This is the lid of a servo motor's electronics, through which its two cables plug in. Datum: the joint with the tray below; distances run back from the motor's mounting face and sideways from the middle, in mm.

- Tray: outline from 2.9 to 58.6, 56.8 wide; corner radii 2.1 in front, 3.4 behind. Its walls are 1.5 thick, with inner corners of 1.9 radius. M2.5 threads at 17.4 and 43.4, ±23.2.
- Two D-subs of shell size A, centred at 29.8 and 49.8, lie across, the wide sides of their Ds to the front. Their flanges, 39.1 × 12.5, face up at 6.0 above the joint; at least 4 of their 6 mm hoods must stand free. Screw posts at ±16.66 have 5.6 washers and 5 mm studs, clamp flange and lid together, and earth the lid.
- Two 3 mm lamps at 40.3, ±6.55.
- Ahead of 18.5, motor leads arch up to 11.8, beside tall capacitors.
- The machine leaves 14 above the joint, cable plugs apart.
- 10,000 a year; the lid is seen and handled.

Posts clamp against the lid and it takes the pull of the cables, so it is metal. A380 is die-cast with every opening cored, and nothing is machined.

One height for the whole lid would bury the connectors, so it has two. The deck lies 7.5 mm above the joint with a 1.5 mm wall, which puts its inside on the D-subs' flanges and leaves 4.5 mm of hood free. The front rises to 14 mm, all that the machine leaves, and its inside clears the leads by 0.7 mm. The step curls round the front screw recesses.

The D-sub openings are 28.8 × 11.4 mm, joined to slots for the posts. Spots 6.4 mm wide and 0.5 deep seat the washers; the wall there is 1 mm, so 4 mm of each stud reaches the connector's thread. The spots are masked when the lid is coated, so that the washers earth it on bare metal.

Screw recesses go down to 1.8 mm above the joint, so short screws do everywhere. Four corner pegs, 3.5 mm across and 4 long, drop into the tray's inner corners with 0.15 mm of play and locate the lid.

The part in FreeCAD (millimetres):

```python
"""Cover. A low deck for the connectors and a raised front over the bus capacitors; z = 0 is the seam.

x = 0 is the motor's mounting face and +x points forward, so distances back from it are negative here.
"""

import math
import FreeCAD as App
import Part
from FreeCAD import Vector

DRAFT_OUT = 1.5
DRAFT_IN = 2
LEAD_IN = 0.4  # on the tips of the pegs
BOX_FRONT, BOX_REAR, BOX_W = -2.9, -58.6, 56.8
BOX_CORNER, FRONT_CORNER = 3.4, 2.1
BOX_X, BOX_L = (BOX_FRONT + BOX_REAR) / 2, BOX_FRONT - BOX_REAR
WALL = 1.5
SEAM_Z, DECK_Z, TOP_Z = 69, 76.5, 83
DECK_EDGE, TOP_EDGE, STEP_EDGE = 2.8, 1.6, 0.8
COVER_ROOT = 0.6
STEP_X, EAR_X, EAR_R, EAR_BLEND = -19.8, -16.6, 5.7, 5
COVER_SCREW_X, COVER_SCREW_Y = (-17.4, -43.4), 23.2
RECESS_D, RECESS_FLOOR = 5.2, 1.8  # at the floor; the draft widens each to its mouth
CORED_HOLE = 3.1  # for an M2.5 screw, cast and coated
COVER_BOSS_D = 7.1
PEG_D, PEG_L, PEG_FOOT_D, PEG_TAPER = 3.5, 4, 4.4, 2.5  # corner pegs locate the cover in the tray
LED_X = -40.3
LED_Y = 6.55
LED_BORE = 3.8  # clear of the 3 mm lamps
SOCKET_X, PLUG_X = -29.8, -49.8
POST_PITCH = 33.32
SPOT_D, SPOT_DEEP, POST_SLOT = 6.4, 0.5, 3.6
CUTOUT = (28.8, 11.4, 3.4)  # standard rear-mount cut-out: length, width, corner
DSUB_FLANGE = (12.5, 39.1, 2)
DSUB_SLANT = 10
DSUB_PLAY, DSUB_SEAT_CORNER = 0.3, 2.6  # round each flange in the cover


def slope(height, degrees):
    return height * math.tan(math.radians(degrees))


COVER_SCREWS = [(x, side * COVER_SCREW_Y) for x in COVER_SCREW_X for side in (-1, 1)]
PEGS = [(BOX_X + i * (BOX_L / 2 - BOX_CORNER), j * (BOX_W / 2 - BOX_CORNER)) for i in (-1, 1) for j in (-1, 1)]
JACK_POSTS = [(x, side * POST_PITCH / 2) for x in (SOCKET_X, PLUG_X) for side in (-1, 1)]
LEDS = [(LED_X, side * LED_Y) for side in (1, -1)]


def level_edges(shape, z):
    return [e for e in shape.Edges if abs(e.CenterOfMass.z - z) < 0.01]


def polar(centre, distance, degrees):
    a = math.radians(degrees)
    return centre[0] + distance * math.cos(a), centre[1] + distance * math.sin(a)


def outline(half, inset=0.0, z=0.0):
    """A closed outline, symmetric about y = 0, of tangent arcs and the lines between them.

    half lists the arcs at y > 0 from front to rear as (centre, radius, start, end); those that run clockwise are hollow.
    """
    arcs = half + [((x, -y), r, -end, -start) for (x, y), r, start, end in reversed(half)]
    runs = []
    for centre, r, start, end in arcs:
        r += -inset if end > start else inset
        runs.append([Vector(*polar(centre, r, a), z) for a in (start, (start + end) / 2, end)])
    edges = []
    for run, following in zip(runs, runs[1:] + runs[:1]):
        edges.append(Part.Arc(*run).toShape())
        if run[2].distanceToPoint(following[0]) > 1e-6:
            edges.append(Part.LineSegment(run[2], following[0]).toShape())
    return Part.Wire(edges)


def drafted(half, z, height, draft):
    return Part.makeLoft([outline(half, 0, z), outline(half, slope(height, draft), z + height)], True, True)


def flared_hole(x, y, z, d, height):
    return Part.makeCone(d / 2, d / 2 + slope(height, DRAFT_IN), height, Vector(x, y, z))


def rounded(rear, front, width, rear_corner, front_corner):
    return [
        ((front - front_corner, width / 2 - front_corner), front_corner, 0, 90),
        ((rear + rear_corner, width / 2 - rear_corner), rear_corner, 90, 180),
    ]


def d_shape(x, length, width, corner):
    """The D of a D-sub, long along y, its wide side toward +x."""
    half_w, wide = width / 2 - corner, length / 2 - corner
    narrow = wide - slope(2 * half_w, DSUB_SLANT)
    return [
        ((x + half_w, wide), corner, 0, 90 + DSUB_SLANT),
        ((x - half_w, narrow), corner, 90 + DSUB_SLANT, 180),
    ]


def cover_room(height, front_only=False):
    """The hollow of the cover up to that height, round its bosses and corner pegs."""
    r = 1.3
    side = BOX_W / 2 - WALL - r
    foot, boss = PEG_FOOT_D / 2, COVER_BOSS_D / 2
    rear_peg, front_peg = PEGS[1], PEGS[3]
    front_screw, rear_screw = [(x, COVER_SCREW_Y) for x in COVER_SCREW_X]
    lean = math.degrees(math.asin((BOX_CORNER - WALL - r) / (foot + r)))
    if front_only:
        turn = math.degrees(math.asin((STEP_X + WALL + r - front_screw[0]) / (boss + r)))
        half = [
            (polar(front_peg, foot + r, lean - 90), r, 0, 90 + lean),
            (front_peg, foot, 270 + lean, 180 - lean),
            (polar(front_peg, foot + r, 180 - lean), r, -lean, 90),
            ((front_screw[0] + boss + r, side), r, 90, 180),
            (front_screw, boss, 0, turn - 90),
            (polar(front_screw, boss + r, turn - 90), r, 90 + turn, 180),
        ]
    else:  # its front end opens into the front room
        half = [
            (polar(front_screw, boss + r, -45), r, 0, 135),
            (front_screw, boss, -45, -180),
            ((front_screw[0] - boss - r, side), r, 0, 90),
            ((rear_screw[0] + boss + r, side), r, 90, 180),
            (rear_screw, boss, 0, -180),
            ((rear_screw[0] - boss - r, side), r, 0, 90),
            (polar(rear_peg, foot + r, lean), r, 90, 180 + lean),
            (rear_peg, foot, lean, -90 - lean),
            (polar(rear_peg, foot + r, -90 - lean), r, 90 - lean, 180),
        ]
    room = drafted(half, 0, height, DRAFT_IN)
    room = room.makeFillet(COVER_ROOT, level_edges(room, height))
    if not front_only:  # flat seats for the D-subs' flanges
        length, width = DSUB_FLANGE[0] + 2 * DSUB_PLAY, DSUB_FLANGE[1] + 2 * DSUB_PLAY
        seats = []
        for x in (SOCKET_X, PLUG_X):
            seat = rounded(x - length / 2, x + length / 2, width, DSUB_SEAT_CORNER, DSUB_SEAT_CORNER)
            seats.append(Part.Face(outline(seat, 0, height)).extrude(Vector(0, 0, -COVER_ROOT)))
        room = room.fuse(seats).removeSplitter()
    return room


def cover_windows():
    """The cut-outs of both D-subs with the slots for their jack posts, and the holes of the LEDs."""
    z = deck - WALL
    windows = []
    for x in (SOCKET_X, PLUG_X):
        windows.append(drafted(d_shape(x, *CUTOUT), z, WALL, -DRAFT_IN))
        windows.append(drafted([((x, POST_PITCH / 2), POST_SLOT / 2, 0, 180)], z, WALL, -DRAFT_IN))
    return windows + [flared_hole(x, y, z, LED_BORE, WALL) for x, y in LEDS]


deck, top = DECK_Z - SEAM_Z, TOP_Z - SEAM_Z

# the step curls round the front recesses; its front half lies outside the cover
ear = (EAR_X, COVER_SCREW_Y)
curl = math.degrees(math.acos((EAR_X - STEP_X + EAR_BLEND) / (EAR_R + EAR_BLEND)))
step_half = [
    ((-EAR_X, COVER_SCREW_Y), EAR_R, 0, 90),
    (ear, EAR_R, 90, 180 + curl),
    (polar(ear, EAR_R + EAR_BLEND, 180 + curl), EAR_BLEND, curl, 0),
]
# drawn to size at z = 1
step = Part.makeLoft([outline(step_half, slope(z - 1, DRAFT_OUT), z) for z in (-1, top)], True, True)
step = step.makeFillet(STEP_EDGE, level_edges(step, top))

raised = drafted(rounded(BOX_REAR, BOX_FRONT, BOX_W, BOX_CORNER, FRONT_CORNER), 0, top, DRAFT_OUT)
raised = raised.makeFillet(TOP_EDGE, level_edges(raised, top))
raised = raised.common(step)

# the front end of the deck is buried in the raised part
cover = drafted(rounded(BOX_REAR, BOX_FRONT - 5, BOX_W, BOX_CORNER, BOX_CORNER), 0, deck, DRAFT_OUT)
cover = cover.makeFillet(DECK_EDGE, level_edges(cover, deck))
flat = [f for f in cover.Faces if abs(f.CenterOfMass.z - deck) < 0.01][0]

# blends the step into the flat of the deck
root = Part.makeBox(3 * BOX_L, 2 * BOX_W, deck, Vector(-1.5 * BOX_L, -BOX_W, 0)).fuse(step)
root = root.makeFillet(COVER_ROOT, [e for e in level_edges(root, deck) if e.Length < BOX_W])
root = root.common(flat.extrude(Vector(0, 0, COVER_ROOT)))

cover = cover.fuse(root).removeSplitter()
cover = cover.fuse(raised).removeSplitter()
cover = cover.cut(cover_room(deck - WALL))
cover = cover.cut(cover_room(top - WALL, front_only=True)).removeSplitter()

peg = Part.makeCone(PEG_D / 2, PEG_D / 2 - slope(PEG_L, PEG_TAPER), PEG_L, Vector(0, 0, 0), Vector(0, 0, -1))
peg = peg.makeChamfer(LEAD_IN, level_edges(peg, -PEG_L))
cover = cover.fuse([peg.translated(Vector(x, y, 0)) for x, y in PEGS]).removeSplitter()

recesses = []
for x, height in zip(COVER_SCREW_X, (top, deck)):
    for y in (COVER_SCREW_Y, -COVER_SCREW_Y):
        recesses.append(flared_hole(x, y, RECESS_FLOOR, RECESS_D, height - RECESS_FLOOR))
cover = cover.cut(recesses)
cover = cover.cut([flared_hole(x, y, 0, CORED_HOLE, RECESS_FLOOR) for x, y in COVER_SCREWS])
cover = cover.cut(cover_windows())
spot_floor = SPOT_D / 2 - slope(SPOT_DEEP, 10)
cover = cover.cut(
    [Part.makeCone(spot_floor, SPOT_D / 2, SPOT_DEEP, Vector(x, y, deck - SPOT_DEEP)) for x, y in JACK_POSTS]
)

result = cover.removeSplitter()
Part.show(result)
```
